Close the underside of a drone's right front arm, and give the craft a landing support there. Datum: the arm's fold axis, heights from the floor; the folded arm points aft.

The arm is a channel about 8 mm wide inside, ending in a round cup of 17.2 mm bore, centred 9.2 mm outboard and 90 mm aft. From the fold axis the channel first slants outboard, 26 degrees off aft and there about 10 mm wide inside, then bends 13 to 20 mm aft, narrows to the 8 mm and runs on to the cup. Its underside lies at height 36.1 up to 18.5 mm aft, falls to 33.8 at 25 mm and to 31.2 at 79 mm, and stays there. The motor's seat, a web across the cup, has its lower face at height 37. Four screw heads stand 1.6 mm below it, within 6.5 mm of the cup's axis, and the motor's wires come down through a window on the side toward the fold axis. Keep 7.2 mm clear of the fold axis.

Bosses for 1.4 mm thread-forming screws end 2.3 mm above the underside, at (outboard, aft) 8.2, 31; 9, 73; 3.7, 90 and 14.7, 90.

The support must reach the floor under the cup. It may catch in a carpet: 10 N at its tip from any side. Wires lie on top of the cover. We build 100,000 a year.

A separate leg would need its own joint just where the load is highest, so leg and cover are one ABS moulding. The plate is 1 mm thick and drops into the channel with 0.1 to 0.2 mm of clearance.

The leg is 31.2 mm long and tapers from 8.6 x 5.6 to 6 x 2.2 mm. It is cored 19 mm deep from above, which keeps its walls near 1 mm there and limits sink marks. The 12 mm below the core are solid, up to 3.5 mm thick, and may still sink. At the root, 10 N makes 310 N mm; over the hollow section's 36 mm³ that is about 9 MPa. The plate around the root is stressed more and needs a load test.

A landing pushes upward. That presses the plate onto its bosses and spares the screws, but the leg stands 4.2 mm aft of the nearest two and would bend the plate. A curved wall therefore rises from the plate to the motor's seat and carries the push directly. Sideways loads try to tip the leg, and the two screws beside it, 11 mm apart, resist with 310 / 11 = 28 N. A pull toward the fold axis loads them more: the cover then tips about the curved wall's two ends, only 3 mm from the screws, which share 310 / 3 = 103 N, or 52 N each. The load test must include that direction. All heads sit in wells, 1.3 mm deep.

The part in CadQuery (millimetres):

```python
"""Front cover right."""

import math
import cadquery as cq

WALL = 1.2
DRAFT = 1  # degrees
CORE_DRAFT = 0.6  # degrees, on ribs, posts and wells
CLEAR, WELL = 1.6, 3.1  # for small thread-forming screws
SILL = 36
LINTEL = 43.2
EYE_R = 6.2
END_PLAY = 0.1
FRONT = dict(motor=(9.2, 90), cup_top=41.2, eye=(SILL + END_PLAY, LINTEL - END_PLAY / 2), dogleg=64, inner=(2.8, 4.3), outer=(13.2, 14.2), elbow_r=14,
             keel=[(18.5, SILL + END_PLAY), (25, 33.8), (79, 31.2)],
             screws=[(8.2, 31), (9, 73)], leg=(9.8, 94.2), leg_h=31.2, leg_ends=[(8.6, 5.6), (6, 2.2)])
CUP_D = 19.6
CUP_H = 10
CUP_SINK = 2.2
COVER_T, COVER_GAP, COVER_SINK, WEB_T, LEG_CORE = 1, 0.12, 1.3, 2, 19
LEG_SCREW_X = 5.5  # a screw on either side of each front motor's axis holds the cover at its leg


def slope(degrees):
    return math.tan(math.radians(degrees))


def polar(r, degrees, x=0.0, y=0.0):
    return x + r * math.cos(math.radians(degrees)), y + r * math.sin(math.radians(degrees))


def peg(d, z0, z1, spot):
    """A round of diameter d on a spot."""
    return cq.Workplane("XY", origin=(*spot, z0)).circle(d / 2).extrude(z1 - z0)


def keel_line(arm):
    return [(-20, arm["keel"][0][1]), *arm["keel"], (120, arm["keel"][-1][1])]


def keel_z(arm, y):
    """Height of an arm's underside."""
    line = keel_line(arm)
    (y0, z0), (y1, z1) = next((a, b) for a, b in zip(line, line[1:]) if a[0] <= y <= b[0])
    return z0 + (z1 - z0) * (y - y0) / (y1 - y0)


def plan_side(arm, edge, turn, inset):
    """Eye, dog-leg and beam corners along one side, moved inward (turn degrees from the way along) by inset."""
    way, length = arm["dogleg"], arm["motor"][1] - 5
    x0, y0 = polar(EYE_R * math.sqrt(2), way - 1.5 * turn)
    elbow_y = y0 + (edge[0] - x0) * slope(way)
    beam = math.degrees(math.atan2(length - elbow_y, edge[1] - edge[0]))
    return [
        polar((EYE_R - inset) * math.sqrt(2), way - 1.5 * turn),
        polar(inset / math.cos(math.radians((beam - way) / 2)), (beam + way) / 2 + turn, edge[0], elbow_y),
        polar(inset, beam + turn, edge[1], length),
    ]


def cover_screws(arm):
    x, y = arm["motor"]
    return arm["screws"] + [(x + side * LEG_SCREW_X, y) for side in (1, -1)]


def cover_seat(arm, spot):
    """Height at which a cover screw's head bears."""
    return round(keel_z(arm, spot[1]) + COVER_SINK, 1)


def leg(arm, length, inset=0.0):
    """The tapered leg under a front motor's cup, or its core."""
    top = arm["cup_top"] - CUP_H
    low, high = top - length, top + COVER_T * bool(inset)
    sections = []
    for z in (low, high):
        t = (top - z) / arm["leg_h"]
        w, d = (a + (b - a) * t - 2 * inset for a, b in zip(*arm["leg_ends"]))
        sections.append(cq.Sketch().rect(w, d).vertices().fillet(max(0.8 - inset, 0.15)))
    return (
        cq.Workplane("XY", origin=(*arm["leg"], low))
        .placeSketch(sections[0], sections[1].moved(cq.Location(cq.Vector(0, 0, high - low))))
        .loft(ruled=True)
    )


def arm_cover(arm):
    """The plate that closes an arm from below, with a leg in front."""
    gap = WALL + COVER_GAP
    rim = arm["cup_top"] - CUP_H
    (x, y), web = arm["motor"], arm["cup_top"] - CUP_SINK - WEB_T
    floor, top = min(z for _, z in arm["keel"]) - 1, arm["eye"][1]

    inset = gap + 0.08
    outer_side = plan_side(arm, arm["outer"], 90, inset)
    inner_side = plan_side(arm, arm["inner"], -90, inset)
    middle = (floor + top) / 2
    plan = (
        cq.Workplane("XY", origin=(0, 0, floor))
        .polyline(outer_side + inner_side[::-1]).close()
        .extrude(top - floor)
        .edges(cq.selectors.NearestToPointSelector((*outer_side[1], middle)))
        .fillet(arm["elbow_r"] - inset)
        .edges(cq.selectors.NearestToPointSelector((*inner_side[1], middle)))
        .fillet(4 + inset)
        .union(peg(CUP_D - 2 * gap, floor, top, (x, y)))
    )
    line = keel_line(arm)
    plate = (
        cq.Workplane("YZ")
        .polyline(line + [(a, z + COVER_T) for a, z in reversed(line)]).close()
        .extrude(60, both=True)
    )
    cover = plan.intersect(plate).cut(peg(2 * (EYE_R + 1), floor, top, (0, 0)))

    # a wall that fits the cup and carries a landing straight to the motor's seat
    outer, foot = CUP_D - 2 * gap - 0.05, rim + COVER_T
    seat_plane = cq.Workplane("XY", origin=(x, y, foot))
    wall = (
        seat_plane.circle(outer / 2).extrude(web - foot, taper=DRAFT)
        .cut(seat_plane.circle((outer - 2.3) / 2).extrude(web - foot, taper=-CORE_DRAFT))
        .intersect(
            seat_plane.center(0, (CUP_D - 3) / 2)
            .rect(2 * CUP_D, CUP_D + 3)
            .extrude(web - foot, taper=DRAFT)
        )
    )
    cover = (
        cover.union(wall)
        .union(leg(arm, arm["leg_h"]).faces("<Z").edges().fillet(0.4))
        .cut(leg(arm, LEG_CORE, COVER_T))
    )

    for spot in cover_screws(arm):
        seat = cover_seat(arm, spot)
        cover = (
            cover.union(peg(WELL + 1.9, keel_z(arm, spot[1]) + COVER_T / 2, seat + COVER_T, spot))
            .cut(peg(WELL, seat - 3, seat, spot))
            .cut(peg(CLEAR, seat, seat + COVER_T, spot))
        )
    return cover


result = arm_cover(FRONT).mirror("YZ")
```
